- A small anchor on the inside of a robot's side wall. Four hold a circuit board, two carry the foot of a 240 g battery, and two are spare fixing points.
- Datum: the axis of the wall's 6-32 screw, which reaches up to 6.9 mm into the block.
- A second 6-32 screw enters from the body's open side, at right angles, 4.3 mm along from the datum and 4 mm off the wall. It reaches 5.9 mm in.
- The battery stands on the end face, 8 mm along from the datum.
- At the battery's two blocks a screw head, 5.7 mm across, is centred 5.58 mm behind the datum and 3.69 mm toward the open side.
- At the two spare points the block that holds the body's end plate stands alongside, its face 3.75 mm from the datum, away from the open side.
- Load: 2.4 N of battery weight, shared by two, plus knocks when the robot falls.
- Eight needed a year.

One shape serves all eight places, so a single milling program and one tapping jig make the set from 6061-T6.

The block is 8 mm off the wall, 10.8 mm long and 7 mm across. That gives the wall screw's 6.9 mm and the front screw's 5.9 mm full thread without either coming out at the far side. The second thread crosses 4.3 mm along, which leaves 0.8 mm of metal between the two holes. That is thin, but enough to keep the threads apart.

The end behind the wall screw is only 2.8 mm from its axis. With a square corner it would touch the neighbouring screw head. A 2 mm radius there leaves 0.4 mm. The other corners have 0.5 mm.

The 7 mm width leaves 0.25 mm to the end plate's block at the two spare points, so it can't grow on that side. Hold the block straight there while its wall screw is tightened.

CAD program (CadQuery, mm):

```python
"""Attachment block. Two tapped holes at right angles; the wall screw enters along z."""

import cadquery as cq

UNC = 3.5
BLOCK = (8, 10.8, 7)  # off the wall, along the channel, across it
BLOCK_MARGIN, BLOCK_STEP, BLOCK_R = 2.8, 4.3, 0.5  # its end to the wall screw, and on to the front screw
BLOCK_HEEL_R = 2  # at the wall screw's end, where a standoff's screw lies close by

off_wall, along, across = BLOCK
block = (
    cq.Workplane("XY")
    .center(along / 2 - BLOCK_MARGIN, 0)
    .box(along, across, off_wall, centered=(True, True, False))
    .edges("|Z and >X")
    .fillet(BLOCK_R)
    .edges("|Z and <X")
    .fillet(BLOCK_HEEL_R)
    .faces(">Z")
    .workplane(origin=(0, 0, 0))
    .hole(UNC)
    .cut(
        cq.Workplane("XZ", origin=(BLOCK_STEP, 0, off_wall / 2))
        .circle(UNC / 2)
        .extrude(across / 2, both=True)
    )
)

result = block
```
